Inside a drone's battery case a lithium pouch cell lies on ribs, and nothing yet holds it down. Design what goes between the cell and the lid.

The cell's top face is 30 × 52 mm. The lid's flat underside lies 4.0 mm above it and is welded on, so the part is never adjusted or replaced. The cell weighs 20 g. It must not rattle in flight or jump when the craft lands hard, yet it has to be free to swell a little with age. Its folded edges and the end with the leads must not be pressed.

The part is glued to the cell's top face before the lid goes on. It works dry and slightly warm. Yearly need: 100,000.

The part has to press at 4.0 mm and still give way as the cell swells, so it must be soft and thicker than the gap. Foam 6 mm thick is squeezed by a third. That keeps it pressing if the case comes out a little tall, and leaves it room to compress further.

The outline is 20 × 36 mm, centred on the cell. It stays 5 mm inside the long edges and 8 mm inside the ends, so the load falls on the flat middle of the pouch and not on its folds or leads.

A plain rectangle is die cut from foam sheet with an adhesive back, with no further work. The adhesive keeps the pad centred while the lid is welded and in use. The corners have a 1 mm radius.

The part in build123d (millimetres):

```python
"""Cell pad."""

import functools
import math
from build123d import *

DRAFT = 0.6
SLOPE = math.tan(math.radians(DRAFT))
CELL_PAD = (20, 36, 6)
PAD_CORNER = 1


def rect(x0, x1, y0, y1, r=0.0):
    return [(x0, y0, r), (x1, y0, r), (x1, y1, r), (x0, y1, r)]


def outline(plan, inset=0.0):
    """The face through corners (x, y, radius), with every side moved in by inset."""
    if sum(a[0] * b[1] - b[0] * a[1] for a, b in zip(plan, plan[1:] + plan[:1])) < 0:
        plan = plan[::-1]
    points, turns = [Vector(x, y) for x, y, _ in plan], []
    for k, here in enumerate(points):
        come, go = (here - points[k - 1]).normalized(), (points[(k + 1) % len(points)] - here).normalized()
        turn = math.atan2(come.cross(go).Z, come.dot(go))
        inward = Vector(0, 0, 1).cross(come + go).normalized()
        corner = here + inward * (inset / math.cos(turn / 2))
        radius = max(plan[k][2] - math.copysign(1, turn) * inset, 0.2) if plan[k][2] else 0
        reach, bulge = radius * abs(math.tan(turn / 2)), math.copysign(radius / math.cos(turn / 2) - radius, turn)
        turns.append((corner - come * reach, corner + inward * bulge, corner + go * reach, radius))
    edges = []
    for (start, middle, end, radius), following in zip(turns, turns[1:] + turns[:1]):
        edges += [Edge.make_three_point_arc(start, middle, end)] if radius else []
        edges.append(Edge.make_line(end, following[0]))
    return Face(Wire(edges))


def stepped(plan, levels, at=Location(), mode=Mode.ADD):
    """The plan lofted straight through levels (height, inset)."""
    return loft([at * Pos(0, 0, z) * outline(plan, inset) for z, inset in levels], ruled=True, mode=mode)


def drafted(plan, z0, z1, inset=0.0, at=Location(), mode=Mode.ADD, draft=1):
    """The plan extruded from z0 to z1; it narrows on the way (draft 1), widens (-1) or stays (0)."""
    if not draft:
        return extrude(at * Pos(0, 0, z0) * outline(plan, inset), z1 - z0, dir=Plane(at).z_dir, mode=mode)
    return stepped(plan, [(z0, inset), (z1, inset + draft * SLOPE * abs(z1 - z0))], at, mode)


def pad(size):
    with BuildPart() as foam:
        drafted(rect(-size[0] / 2, size[0] / 2, -size[1] / 2, size[1] / 2, PAD_CORNER), 0, size[2], draft=0)
    return foam.part


@functools.cache
def make_cell_pad():
    return pad(CELL_PAD)


result = make_cell_pad()
```
